Three round openings in a hammer mill's end walls need covers, 60 a year in all, and one pattern should serve them all.

Two are ports of 50 mm in line with the hammer pins, which are drawn out when hammers are changed. Their covers get a steel plug, 48 mm across and 0.28 kg, welded on the back to fill the port. The third opening, 40.5 mm, is the bearing of a vane's shaft. The shaft ends 1 mm inside the wall's face, and the cover keeps it from wandering out.

The walls are 20 mm thick. Each has an M10 thread 41 mm above the opening's centre. Inside there is about 3 kPa of suction and wood dust; the machine vibrates. A cover should come off with one spanner.

Suction presses the cover on with only 0.003 x π x 25² = 6 N, so a single M10 screw is enough and makes for quick access to the pins. On the pin ports the plug also keeps the cover from turning about that screw.

The shape follows from this: a disc of 66 mm that laps the larger port by 8 mm all round, and an eye of 28 mm about the screw, joined by tangents. The eye leaves 8.5 mm of metal round its 11 mm hole and a full seat for the screw's head. The smaller opening is lapped by almost 13 mm, so the same piece fits there and stops the shaft.

It is laser-cut from 5 mm S235, which welds readily to the plug, and then painted. The outline has no bends and is symmetrical, so either face can go to the wall.

The port leaves only (50 - 48) / 2 = 1 mm round the plug, so a 3 mm fillet at a square edge would hold the cover 3 - 1 = 2 mm off the wall. The plug's designer is therefore asked for a 4 mm bevel at 45° on the edge that meets the cover; the weld lies in that bevel and is dressed to stay within the 48 mm. The plate stays plain, so it still serves all three openings. The model below is of the plate; the plug is a piece of its own.

The model, in FreeCAD:

```python
"""Port cover."""

import math

import FreeCAD as App
import Part
from FreeCAD import Vector

PORT_COVER_R = 33
PORT_COVER_T = 5
PORT_SCREW = 41

CLEAR = {4: 4.5, 5: 5.5, 6: 6.6, 8: 9, 10: 11, 12: 13.5, 16: 17.5, 20: 22, 24: 26}  # clearance holes

lean = math.asin((PORT_COVER_R - 14) / PORT_SCREW)
u1, v1 = PORT_COVER_R * math.cos(lean), PORT_COVER_R * math.sin(lean)
u2, v2 = 14 * math.cos(lean), PORT_SCREW + 14 * math.sin(lean)

outline = Part.Wire([
    Part.LineSegment(Vector(u1, v1, 0), Vector(u2, v2, 0)).toShape(),
    Part.Arc(Vector(u2, v2, 0), Vector(0, PORT_SCREW + 14, 0), Vector(-u2, v2, 0)).toShape(),
    Part.LineSegment(Vector(-u2, v2, 0), Vector(-u1, v1, 0)).toShape(),
    Part.Arc(Vector(-u1, v1, 0), Vector(0, -PORT_COVER_R, 0), Vector(u1, v1, 0)).toShape(),
])
cover = Part.Face(outline).extrude(Vector(0, 0, PORT_COVER_T))
cover = cover.cut(Part.makeCylinder(CLEAR[10] / 2, PORT_COVER_T + 2, Vector(0, PORT_SCREW, -1)))

result = cover
Part.show(result)
```
